Carry 1.7 N m at peak, at 65 rpm in either direction, from a gear inside a dry gearbox to a drive pinion in pool water. Distances run from the inner end of a 4 × 4 mm bronze bush: a gear with an 8 mm D bore (7 mm across the flat) at 11.2 to 18 mm, a 10 × 19 × 5 mm ball bearing at 19.3 mm, an 11.4 mm hole in the case at 26.4 mm, an 8 × 16 × 7 mm lip seal at 28.3 mm, and the pinion, with the same D bore, from 38.8 to 45.8 mm. The pinion pushes sideways with 70 N at 42.3 mm, the gear adds 129 N, and 200,000 shafts are needed a year.

The seal's track decides the material. Stainless grades that harden rust in pool water, so I take 316 and accept a soft track, plunge-ground for the lips. The shaft is turned from both ends and its flats are milled.

A 12 mm collar between gear and bearing locates both. The gear goes on from the inner end and the bearing from the outer, each against the collar, and each is held by a circlip in its groove. The bearing's seat is 10 mm, so the bearing slides over the 8 mm track without touching it.

The outer flat starts at 38.8 mm and its shoulder stops the pinion. At 1.7 N m the flat sees about 100 N/mm² at its edge. The weakest section is the 4 mm journal at its shoulder: 120 N on the bush × 2.8 mm gives 55 N/mm², well under the yield of 316.

The part in OpenSCAD (millimetres):

```openscad
// Output shaft, along z with its outer end up. The inner end of the bronze bush, from which the brief measures, lies at z = 4.2.

$fn = 96;
eps = 0.01;

PAD_L = 27.8;  // z of the case's shoulder, which seats on the cleaner's wall, up to BOX_WALL_MAX thick; the case's nose, with the seal in it, passes through that wall and takes a nut, NUT_L long
LEAD_IN = 0.3;
BOX_WALL_MAX = 3;
NUT_L = 11.5;
BEARING_BORE = 10;
BEARING_W = 5;
BEARING_Z = 23.5;

// takes the cleaner's drive pinion, which stops NUT_ROOM clear of the nut on the thickest wall
OUT_D = 8;
OUT_FLAT = 7;
OUT_END = 50;
NUT_ROOM = 0.7;

COLLAR_D = 12;
SEAT_END = 30.3;
JOURNAL_D = 4;
JOURNAL_Z = 4.4;
SHOULDER_Z = 9;

// circlips DIN 471 8 x 0.8 and 10 x 1: groove's diameter and width, ring's thickness
WHEEL_CLIP = [7.6, 0.9, 0.8];
BEARING_CLIP = [9.6, 1.1, 1];

BUSH_PLAY = 0.03;
WHEEL_3_Z = 15.4;
WHEEL_3_W = 6.8;
RACE_GRIP = 0.006;
OUT_FLAT_Z = PAD_L + BOX_WALL_MAX + NUT_L + NUT_ROOM;
BEARING_END = BEARING_Z + BEARING_W;
GROOVES = [  // z, diameter, width
    [WHEEL_3_Z - WHEEL_CLIP[1], WHEEL_CLIP[0], WHEEL_CLIP[1]],
    [BEARING_END, BEARING_CLIP[0], BEARING_CLIP[1]],
];

r = OUT_D / 2;
journal = (JOURNAL_D - BUSH_PLAY) / 2;
collar = COLLAR_D / 2;
collar_z = WHEEL_3_Z + WHEEL_3_W;
seat = (BEARING_BORE + RACE_GRIP) / 2;

// Journal and wheel seat, running just into the collar
module inner_end() {
    rotate_extrude()
        polygon([
            [0, JOURNAL_Z],
            [journal - LEAD_IN, JOURNAL_Z],
            [journal, JOURNAL_Z + LEAD_IN],
            [journal, SHOULDER_Z],
            [r - LEAD_IN, SHOULDER_Z],
            [r, SHOULDER_Z + LEAD_IN],
            [r, collar_z + eps],
            [0, collar_z + eps],
        ]);
}

// Collar, bearing seat and output end
module outer_end() {
    rotate_extrude()
        polygon([
            [0, collar_z],
            [collar, collar_z],
            [collar, BEARING_Z],
            [seat, BEARING_Z],
            [seat, SEAT_END],
            [r, SEAT_END + seat - r],
            [r, OUT_END - 1.5],
            [r - 0.7, OUT_END],
            [0, OUT_END],
        ]);
}

// Cutter for a circlip groove
module groove(z, d, width) {
    rotate_extrude()
        translate([d / 2, z])
            square([collar - d / 2, width]);
}

// Cutter for a flat on the +x side
module flat(z0, z1) {
    translate([OUT_FLAT - r, -OUT_D, z0])
        cube([r, 2 * OUT_D, z1 - z0]);
}

difference() {
    union() {
        difference() {
            inner_end();
            flat(SHOULDER_Z - eps, collar_z + 2 * eps);
        }
        outer_end();
    }
    for (g = GROOVES)
        groove(g[0], g[1], g[2]);
    flat(OUT_FLAT_Z, OUT_END + eps);
}
```
